At the far end of the picking cart, an operator needs a battery isolator and a reset button within reach. Design the piece that holds them.

It closes the frame between two 30 mm square rails, whose ends face the operator 360 mm apart, centre to centre. Each has an M8 thread in its core. Take the line between those threads as datum, with x from its middle. Both switches fit 22 mm panel holes and sit 55 mm below the line, the isolator at x 0 and the reset button at x 55. The isolator's dial is 44 mm across, the button 30. Nothing should stand above the rails' tops.

Someone may lean on a switch with 50 N. The air is humid, and hands touch the edges. Pieces over 300 mm don't fit our tumbler.

Two switches and two screws in one plane call for a plain plate. It is laser-cut from 2 mm mild steel and powder coated.

It is 390 mm wide, flush with the rails' outer sides, and its top edge is level with theirs, 15 mm above the screws. A height of 110 mm leaves 40 mm of plate below the switches' centres.

A 50 N push in the middle of the 360 mm span bends it with 4,500 N mm. The weakest section runs through the isolator's 22.4 mm hole, where 87.6 mm of width is left: 4,500 / 58 = 77 MPa. The panel gives 3 to 4 mm under that push and springs back. I accept this for switches that are used a few times a day.

The corners have a 4 mm radius. At 390 mm it is too long to tumble, so the edges have to be chamfered by machine before coating. Left square, they would be sharp to the hand. The chamfer is 0.3 mm, along the outer edges of both faces.

The model, in build123d:

```python
"""Switch panel. Drawn flat, its origin level with the top rails' cores."""

from build123d import *

BAR = 30
FRAME_X = 180
RAIL_TOP = 505
SHEET_T = 2
PANEL_HOLE = 22.4
EDGE_BREAK = 0.3  # the chamfer where hands touch the edges; the panel is too long for the tumbler
PANEL_H, PANEL_Z, PANEL_X = 110, 435, {"Isolator": 0, "Reset button": 55}
CLEAR = {2: 2.4, 2.5: 2.9, 3: 3.4, 4: 4.5, 5: 5.5, 6: 6.6, 8: 9, 10: 11}
FRAME_W = 2 * FRAME_X + BAR

with BuildPart() as panel:
    with BuildSketch():
        with Locations((0, BAR / 2)):
            RectangleRounded(FRAME_W, PANEL_H, 4, align=(Align.CENTER, Align.MAX))
        with GridLocations(2 * FRAME_X, 0, 2, 1):
            Circle(CLEAR[8] / 2, mode=Mode.SUBTRACT)
        with Locations(*[(x, PANEL_Z - RAIL_TOP + BAR / 2) for x in PANEL_X.values()]):
            Circle(PANEL_HOLE / 2, mode=Mode.SUBTRACT)
    extrude(amount=SHEET_T)
    chamfer([edge for face in panel.faces().filter_by(Axis.Z) for edge in face.outer_wire().edges()], EDGE_BREAK)

result = panel.part
```
